Inside a robot's head, one piece must hold a depth camera and the head's rear housing on the neck, both leaning back 15 degrees. The datum is the neck flange's top, on its axis. The flange has four M3 threads on a 35 mm circle, one straight ahead, and a 19 mm cable bush rises through its middle. The camera's back plane passes 13 mm ahead of the axis at 67 mm height, where it has two M3 threads 45 mm apart. The housing's inner rear wall is parallel to it, 72 mm behind; four M3 screws come in through that wall, 26 mm to each side, 13 and 35 mm below the camera's screws along the slope. A visitor may press 50 N down on the head's front edge, 107 mm ahead of the wall. All flange screws must be reached from above. Build 20 a year.

Two parallel leaning planes and a level seat make a channel: one strip of 3 mm 5052-H32, laser-cut, with two bends. The front upright folds in over the base and the rear one leans away from it, both by 15 degrees, so camera and housing are aligned by one piece.

The strip is 80 mm wide, which spans the rear screws. Pressing on the head's front edge bends the rear fold with 50 x 107 = 5,350 N mm. A section of 80 x 3 mm has a modulus of 120 mm³, so the stress is 45 MPa, far below yield.

The leaning front upright would hang over the foremost flange screw. A 12 mm notch, open at the top, lets a driver down to it. The base has a 20 mm hole for the cable bush. The rear upright takes four M3 clinch nuts, because nobody can hold nuts inside a closed head.

The part in FreeCAD (millimetres):

```python
"""Camera carrier. About the neck's axis; its two uprights lean back with the head."""

import math
import FreeCAD as App
import Part
from FreeCAD import Vector

SIDES = (-1, 1)
FORE = Vector(1, 0, 0)
AFT = Vector(-1, 0, 0)


def sin(degrees):
    return math.sin(math.radians(degrees))


def cos(degrees):
    return math.cos(math.radians(degrees))


def tan(degrees):
    return math.tan(math.radians(degrees))


def both(*points):
    """Each point on the right and on the left."""
    return [(x, side * y) for x, y in points for side in SIDES]


def circle(diameter, start=45):
    """Four places on a bolt circle."""
    return [(diameter / 2 * cos(start + 90 * k), diameter / 2 * sin(start + 90 * k)) for k in range(4)]


CLEAR = {3: 3.4, 4: 4.5, 5: 5.5, 6: 6.6, 8: 9}
CLINCH = {3: (4.2, 6.3, 1.5), 4: (5.4, 7.9, 2), 5: (6.4, 8.7, 2)}  # shank, body, height
HEAD_PITCH = 15
HEAD_Z = 1072
HEAD_H = 113
HEAD_D = 110
HEAD_T = 3
EYE_Z = 25
CAMERA_X = 20
CAMERA_PITCH = 45
DRIVER_NOTCH = (12, -18)
NECK_FLANGE_Z, NECK_FLANGE, NECK_FLANGE_PCD = 1024, (44, 10), 35
CARRIER_Z, CARRIER_T, CARRIER_W, CARRIER_HOLE, CARRIER_NUTS = NECK_FLANGE_Z + NECK_FLANGE[1], 3, 80, 20, both((-10, 26), (12, 26))

HEAD_IN_CARRIER = App.Placement(Vector(0, 0, HEAD_Z - CARRIER_Z), App.Rotation(Vector(0, 1, 0), -HEAD_PITCH))


def upright(x, top, foot):
    """The tip of an upright's face and the point where the face comes down to the height foot."""
    tip = HEAD_IN_CARRIER.multVec(Vector(x, 0, top))
    return [Vector(tip.x, -CARRIER_W / 2, tip.z), Vector(tip.x + (tip.z - foot) * tan(HEAD_PITCH), -CARRIER_W / 2, foot)]


def round_bends(shape, z, radius):
    """Round the two bends whose edges run across the sheet at height z."""
    edges = [e for e in shape.Edges
             if abs(e.Length - CARRIER_W) < 1e-4 and abs(e.CenterOfMass.y) < 1e-4 and abs(e.CenterOfMass.z - z) < 1e-4]
    return shape.makeFillet(radius, edges)


back = HEAD_T - HEAD_D / 2
front_top = EYE_Z + 12
back_top = CARRIER_NUTS[-1][0] + 8

outer = upright(CAMERA_X, front_top, 0) + upright(back, back_top, 0)[::-1]
inner = upright(CAMERA_X - CARRIER_T, front_top, CARRIER_T) + upright(back + CARRIER_T, back_top, CARRIER_T)[::-1]
section = Part.Face(Part.makePolygon(outer + inner[::-1] + outer[:1]))
carrier = section.extrude(Vector(0, CARRIER_W, 0))

# the inside radius is one thickness
carrier = round_bends(carrier, CARRIER_T, CARRIER_T)
carrier = round_bends(carrier, 0, 2 * CARRIER_T)

# lets a driver down to the front screw
notch = Part.makeBox(3 * CARRIER_T, DRIVER_NOTCH[0], HEAD_H,
                     Vector(CAMERA_X - 2 * CARRIER_T, -DRIVER_NOTCH[0] / 2, DRIVER_NOTCH[1]))
notch = notch.makeFillet(3, [e for e in notch.Edges if abs(e.Length - 3 * CARRIER_T) < 1e-4])

# cuts in the uprights, in the head's frame
head_cuts = [notch]
for side in SIDES:
    head_cuts.append(Part.makeCylinder(CLEAR[3] / 2, 3 * CARRIER_T,
                                       Vector(CAMERA_X - 2 * CARRIER_T, side * CAMERA_PITCH / 2, EYE_Z), FORE))
for z, y in CARRIER_NUTS:
    head_cuts.append(Part.makeCylinder(CLINCH[3][0] / 2, 3 * CARRIER_T, Vector(back + 2 * CARRIER_T, y, z), AFT))
cuts = [c.transformed(HEAD_IN_CARRIER.toMatrix()) for c in head_cuts]

# holes in the base
cuts.append(Part.makeCylinder(CARRIER_HOLE / 2, 3 * CARRIER_T, Vector(0, 0, -CARRIER_T)))
for x, y in circle(NECK_FLANGE_PCD, 0):
    cuts.append(Part.makeCylinder(CLEAR[3] / 2, 3 * CARRIER_T, Vector(x, y, -CARRIER_T)))

for c in cuts:
    carrier = carrier.cut(c)

result = carrier
Part.show(result)
```
